Fifty covers a year are needed to keep spray off the electronics on a drone's centre frame while letting their heat out. From the frame's centre and underside (x right, y forward, z up), the cover meets a gasket on an octagonal rim, 232 mm across the flats in x and y and 236 mm across the diagonal ones, to be squeezed from 1.5 to 1 mm on the rim's top at z = 10; M3 screws come up through a 2.5 mm floor at (±107, ±44), a parachute canister needs a rear niche of x ±38 back from y = -91, four 16 mm arm tubes leave diagonally at z = 26 with clamps from radius 118.5, and two wire gates 11.4 mm wide, with tops at z = 39.7, stand at x = ±27 in the niche's front wall. The electronics reach z = 77, air enters by 390 mm² of holes in the front of the floor, mesh of 96 × 30 mm is available for outlets, the parachute's four 3 mm bridle legs run from the arm clamps over the cover, where tear-off tape holds them, to the canister's top, and the cover must come off under a fixed receiver bracket at z = 212.

This is a large, thin shell with bosses and openings on several sides, and fifty a year do not pay for a mould. I print it in PA12 with 1.8 mm walls.

Four 9 mm bosses stand on the frame's floor, so they, not the screw torque, set the gasket's squeeze. Ribs tie them to the walls, and their 4 mm holes take threaded inserts.

The arm openings are 17.2 mm wide and run out at the bottom edge, as do the 12 mm gate slots. The cover therefore lifts off over tubes and wires, once the bridle's tape is loosed and its legs are drawn aside. It goes back under the legs, which are taped down over it again before flight.

Warm air leaves high up. A hump to z = 122 carries forty 5.5 mm holes in its steep rear wall, 950 mm² in all and over twice the inlets, facing the canister. Lifted 82 mm, the bosses clear the electronics and the top reaches 204, still under the bracket.

CAD program (CadQuery, mm):

```python
"""Cover."""

import math
import cadquery as cq

FRAME_HALF, FRAME_DIAGONAL = 116, 118
FLOOR = 2.5
RIM = 10
NICHE_HALF, NICHE_Y = 38, -91
ARM_ANGLES = (45, 135, 225, 315)  # front right, front left, rear left, rear right
SIDES = (1, -1)
CORNERS = ((1, 1), (-1, 1), (-1, -1), (1, -1))
COVER_SCREWS = [(107 * a, 44 * b) for a, b in CORNERS]
ARM_Z = 26
ARM_D = 16
COVER_WALL = 1.8
GASKET_T = 1
COVER_ROWS = [(RIM + GASKET_T, 115, 115, 115, 64.5, 64.5), (62, 115, 115, 115, 64.5, 64.5), (90, 60, 58, 88, 22, 5), (122, 54, 6, 85, 12, 4)]
COVER_DROPS = (0, 0.5, 0.7, 1)  # of the inner face at each row, in walls
VENT_D, VENT_PITCH, VENT_ROWS = 5.5, 9.4, (95.5, 102.5, 109.5, 116.5)
CABLE_SLOT_X = 27
CABLE_SLOT_HALF = 6
CABLE_SLOT_TOP = 40


def cover_body(inset):
    sections = []
    for k, (z, half, front, rear, front_cut, rear_cut) in enumerate(COVER_ROWS):
        x, f, r = half - inset, front - inset, inset - rear
        a, b = (cut - inset * (2 - math.sqrt(2)) for cut in (front_cut, rear_cut))
        right = [(x - b, r), (x, r + b), (x, f - a), (x - a, f)]
        drop = inset * COVER_DROPS[k]
        outline = right + [(-u, v) for u, v in reversed(right)]
        sections.append(cq.Wire.makePolygon([cq.Vector(u, v, z - drop) for u, v in outline], close=True))
    niche_start = -FRAME_HALF - 10
    niche = (
        cq.Workplane("XY", origin=(0, niche_start, 0))
        .box(2 * (NICHE_HALF + 1 + inset), NICHE_Y + 1 + inset - niche_start, 130, centered=(True, False, False))
        .edges("|Z")
        .fillet(4.5 + inset)
    )
    return cq.Workplane(obj=cq.Solid.makeLoft(sections, True)).cut(niche)


cover = cover_body(0).cut(cover_body(COVER_WALL))

# screw posts, each tied to the side wall by a rib
cover = cover.union(
    cq.Workplane("XY", origin=(0, 0, FLOOR)).pushPoints(COVER_SCREWS).circle(9 / 2).extrude(RIM + 12 - FLOOR)
)
for x, y in COVER_SCREWS:
    wall_x = math.copysign(FRAME_HALF - 2, x)
    rib = cq.Workplane("XY", origin=((x + wall_x) / 2, y, RIM + 2)).box(
        abs(wall_x - x), 6, 10, centered=(True, True, False)
    )
    cover = cover.union(rib)
cover = cover.cut(
    cq.Workplane("XY", origin=(0, 0, FLOOR)).pushPoints(COVER_SCREWS).circle(4 / 2).extrude(8)
)

# vents in the niche wall
cover = cover.cut(
    cq.Workplane("ZX", origin=(0, NICHE_Y, 0))
    .pushPoints([(z, VENT_PITCH * (k - 4.5)) for z in VENT_ROWS for k in range(10)])
    .circle(VENT_D / 2)
    .extrude(12)
)

# arm openings, round at the top and open at the bottom
arm_r = ARM_D / 2 + 0.6
arm = (
    cq.Workplane("YZ", origin=(FRAME_DIAGONAL - 6, 0, 0))
    .moveTo(-arm_r, 0)
    .lineTo(arm_r, 0)
    .lineTo(arm_r, ARM_Z)
    .threePointArc((0, ARM_Z + arm_r), (-arm_r, ARM_Z))
    .close()
    .extrude(6)
)
for angle in ARM_ANGLES:
    cover = cover.cut(arm.rotate((0, 0, 0), (0, 0, 1), angle))

# cable slots
for s in SIDES:
    slot = (
        cq.Workplane("XY", origin=(s * CABLE_SLOT_X, NICHE_Y, 0))
        .box(2 * CABLE_SLOT_HALF, 5, CABLE_SLOT_TOP, centered=(True, False, False))
        .edges("|Y")
        .fillet(5)
    )
    cover = cover.cut(slot)

result = cover
```
